Three ring magnets, 27 x 17 x 4 mm, which repel one another, and a dry 695 safety bearing (13 x 5 x 4 mm) need a fixed carrier inside the hollow end of a turbopump rotor. From the inlet-side face of the aluminium hub that holds the carrier, an M8 x 0.75 thread runs to 6 mm and a 16 mm bore to 10 mm, with a 4 mm lock nut in front; the magnets belong at 13.2 to 25.2 mm, inside rotor magnets of 28 mm bore, and are held at the hub end by a pressed ring 2.5 mm long. The rotor's 4.7 mm pin reaches from 27 mm back to 20 mm and its cavity, 30 mm wide there, ends at 28 mm; the magnets' axial place must be adjustable from the inlet within 0.7 mm, under a thrust of up to 70 N, in high vacuum, for 1,500 pumps a year.

One turned piece keeps the magnets and the safety bearing on the same axis. 304L hardly disturbs the magnets' field, and its thread is less prone to seize in a bare aluminium hub than an aluminium one.

- **Adjustment:** a 3 mm key socket in the threaded end is reached from the inlet. With 0.75 mm pitch, 0.2 mm is about a quarter turn. The 15.97 mm pilot starts 0.7 mm short of the hub's step, which gives the travel.
- **Magnet seat:** 16.94 mm across, it ends in a 27 mm flange, 1.8 mm thick, that stops the magnets and ends 1 mm short of the cavity's end. The pilot is smaller, so magnets and ring go on from the threaded end.
- **Safety bearing:** it sits in a 12.99 mm bore behind a circlip groove, around the rotor's pin. A recess behind it keeps the floor 1.8 mm from the pin's tip.
- **Vents:** a 3 mm hole runs through the post, and a 1 mm cross hole empties the space between thread and pilot. Trapped air would otherwise leak slowly into the vacuum.

The part in build123d (millimetres):

```python
"""Magnet post; z from its threaded end, 4 mm in front of the hub's inlet-side face, toward the rotor.
SPIDER_Z (that hub face), SHAFT_Z, INNER_MAGNET_Z and POST_Z are places from the pump's inlet face."""

from build123d import *

EDGE = 0.5  # usual chamfer
SLIP = 0.06
BEARING_FIT = 0.008
SPIDER_Z = 5
MAGNETS, MAGNET_T, MAGNET_OFFSET = 3, 4, 0.2  # the rotor's stand nearer the inlet: 35 N on the main bearing, rising to 70 as the shaft warms
INNER_MAGNET_D = 27
POST_D = 17
SHAFT_Z = 15
KEEPER_L = 3
POST_RING_L = 2.5
INNER_MAGNET_Z = SHAFT_Z + KEEPER_L + MAGNET_OFFSET
SET_D = 8
SET_L = 6
SET_RANGE = 0.7
SET_KEY, SET_KEY_L, LOCK_NUT_L, PILOT_D = 3, 4, 4, 16
SAFETY_D = 13
SAFETY_W = 4
CLIP_D = 13.6
CLIP_SLOT = 1.1
CLIP_EDGE = 1.2
POST_Z, POST_FLANGE, POST_PILOT = SPIDER_Z - LOCK_NUT_L, 1.8, LOCK_NUT_L + SET_L + SET_RANGE
POST_SEAT, POST_L = INNER_MAGNET_Z - POST_RING_L - POST_Z, INNER_MAGNET_Z + MAGNETS * MAGNET_T + POST_FLANGE - POST_Z
POST_RELIEF, POST_VENT, POST_VENT_Z = (SET_D - 1.2, SET_D, POST_PILOT - 1.5, 1.5), 1, POST_PILOT - 0.75
POST_OUT = [(SET_D, 0, EDGE), (SET_D, POST_PILOT), (PILOT_D - SLIP / 2, POST_PILOT, 0.3), (PILOT_D - SLIP / 2, POST_SEAT), (POST_D - SLIP, POST_SEAT, 0.2),
            (POST_D - SLIP, POST_L - POST_FLANGE), (INNER_MAGNET_D, POST_L - POST_FLANGE), (INNER_MAGNET_D, POST_L, 0.3)]
SAFETY_SEAT = POST_L - CLIP_EDGE - CLIP_SLOT - SAFETY_W
POST_IN = [(SET_KEY, 0), (SET_KEY, SAFETY_SEAT - 2.5), (SAFETY_D - 2, SAFETY_SEAT - 2.5), (SAFETY_D - 2, SAFETY_SEAT),
           (SAFETY_D - BEARING_FIT, SAFETY_SEAT), (SAFETY_D - BEARING_FIT, POST_L, 0.3)]
CLIP_GROOVE = (CLIP_D, SAFETY_D - BEARING_FIT, SAFETY_SEAT + SAFETY_W, CLIP_SLOT)


def radial(angle, radius, z):
    """A plane on the post's side, its z outward and its y along the post's z."""
    out = Vector(1, 0, 0).rotate(Axis.Z, angle)
    return Plane(origin=out * radius + (0, 0, z), x_dir=out.rotate(Axis.Z, 90), z_dir=out)


def turned(outside, inside=None):
    """The solid of revolution between two contours."""
    corners = outside + (inside or [(0, outside[0][1]), (0, outside[-1][1])])[::-1]
    with BuildPart() as body:
        with BuildSketch(Plane.XZ) as section:
            Polygon(*[(d / 2, z) for d, z, *_ in corners], align=None)
            for d, z, size in (c for c in corners if len(c) == 3):
                chamfer(section.vertices().sort_by_distance((d / 2, z, 0))[0], size)
        revolve(axis=Axis.Z)
    return body.part


def ring(d, bore, length, edge=None):
    broken = (edge,) if edge else ()
    return turned(*[[(size, 0, *broken), (size, length, *broken)] for size in (d, bore)])


def groove(root, mouth, z, width):
    return Pos(Z=z) * ring(max(root, mouth), min(root, mouth), width)


with BuildPart() as post:
    add(turned(POST_OUT, POST_IN))
    add([groove(*CLIP_GROOVE), groove(*POST_RELIEF)], mode=Mode.SUBTRACT)
    with BuildSketch():
        RegularPolygon((SET_KEY + SLIP) / 2, 6, major_radius=False)
    extrude(amount=SET_KEY_L, mode=Mode.SUBTRACT)
    with Locations(radial(0, SET_D / 2, POST_VENT_Z)):
        Hole(POST_VENT / 2, SET_D / 2)

result = post.part
```
